- Locks a lift-off centrifuge rotor to its spindle. Two work together, half a turn apart.
- Datum: the spindle's axis and the flat floor on which the pawl slides. A cover lies 8 mm above that floor.
- Pivot: a 6 mm pin, 13 mm from the axis.
- Rotor sleeve: 22 mm bore radius. Its top edge starts level with the floor and rises outward at 12°. The pawl hooks over it by at least 2 mm, and must be inside the bore when turned in by 15°.
- A 4.5 mm spring pushes it outward with about 2 N, 14.5 mm to one side of the line through both pivots.
- To release it, a 10 mm plunger with a slender point comes down the axis and must turn both pawls in.
- Up to 15,200 rpm; spinning must tighten the lock, and a pull on the rotor must not open it.
- Spills of water and ethanol.
- 6,000 a year.

A catch that spinning tightens needs its weight on the hooking side of the pivot. The broad nose lies there, so it is thrown outward, and a thin tail reaches across the axis to the plunger.

The nose reaches 24.7 mm from the axis, 2.7 mm over the sleeve's edge. Its back is an arc that lies at 21.6 mm radius when turned in by 15°, so the sleeve passes with 0.4 mm to spare. The tail's face stands 1 mm off the axis. The plunger's 5 mm radius therefore turns the pawl until sin θ = (5 − 1) / 13, or 18°.

Under the nose is a 12° ramp to match the sleeve. With friction of 0.15, ramp and cover each hold 8.5°, 17° together, so a pull cannot slide the pawl back.

This outline is investment cast in 420 stainless, then hardened against wear. Both faces and the bore are ground: 7.8 mm thick in the 8 mm space, 6.1 mm on the pin. A pocket keeps the spring's end in place.

CAD program (OpenSCAD, mm):

```openscad
// Pawl. The floor on which it slides lies at z = 222 (PAWL_Z), not at 0.

$fn = 192;

HEAD_D = 44;
PAWL_Z = 222;
PAWL_ROOM = 8;
PAWL_PLAY = 0.1;
PAWL_PIVOT = 13;
PAWL_HOLE = 6.1;
RAMP_ANGLE = 12;
PAWL_SPRING_Y = -14.5;
PAWL_X = 10.5;
NOTCH_R = 2.6;
TIP_R = 1;
eps = 0.01;

// The arc of radius r that rounds corner p between its neighbours a and b.
function corner(a, p, b, r) =
    let (
        u = (a - p) / norm(a - p),
        v = (b - p) / norm(b - p),
        half = acos(u * v) / 2,
        centre = p + (u + v) / norm(u + v) * r / sin(half),
        start = p + u * r / tan(half) - centre,
        turn = (180 - 2 * half) * sign(cross(v, u)),
        n = ceil($fn * abs(turn) / 360)
    )
    [for (i = [0 : n])
        let (t = turn * i / n)
        centre + [start.x * cos(t) - start.y * sin(t),
                  start.x * sin(t) + start.y * cos(t)]];

function xy(p) = [p.x, p.y];

// A polygon; a third number rounds that corner.
module outline(points) {
    n = len(points);
    polygon([for (i = [0 : n - 1])
        let (p = points[i])
        each len(p) > 2
            ? corner(xy(points[(i + n - 1) % n]), xy(p), xy(points[(i + 1) % n]), -p[2] * -1)
            : [p]]);
}

function ramp_z(r) = PAWL_Z + PAWL_PLAY + (r - HEAD_D / 2 - 0.3) * tan(RAMP_ANGLE);

module pawl_blank() {
    outline([[-2.5, 1, 0.5], [7.5, 1, 2.6], [7.5, -4, 2], [PAWL_X, -8, 2.6],
             [PAWL_X, -30], [30, -30], [30, 0], [15, 6.5, 4], [-2.5, 4, 1]]);
}

// In the locked pose, about the rotor's axis; turned in by 15 degrees, its back lies inside the sleeve's bore.
module pawl_outline() {
    difference() {
        union() {
            // both ends of the back are rounded
            offset(r = TIP_R) offset(delta = -TIP_R)
                intersection() {
                    pawl_blank();
                    translate([PAWL_PIVOT, 0]) rotate(15) translate([-PAWL_PIVOT, 0])
                        circle(HEAD_D / 2 - 0.4);
                }
            // the tail's end keeps its smaller radius
            intersection() {
                pawl_blank();
                translate([-3, 0]) square([6, 6]);
            }
        }
        // spring notch
        hull()
            for (side = [-1, 1])
                translate([PAWL_X - 1 + side * 3.5 / 2, PAWL_SPRING_Y])
                    circle(NOTCH_R);
    }
}

difference() {
    translate([0, 0, PAWL_Z + PAWL_PLAY])
        linear_extrude(PAWL_ROOM - 2 * PAWL_PLAY)
            pawl_outline();

    translate([PAWL_PIVOT, 0, PAWL_Z + PAWL_PLAY - eps])
        cylinder(d = PAWL_HOLE, h = PAWL_ROOM - 2 * PAWL_PLAY + 2 * eps);

    // the self-locking ramp
    rotate_extrude()
        polygon([[20, ramp_z(20)], [27, ramp_z(27)], [27, PAWL_Z - 1], [20, PAWL_Z - 1]]);
}
```
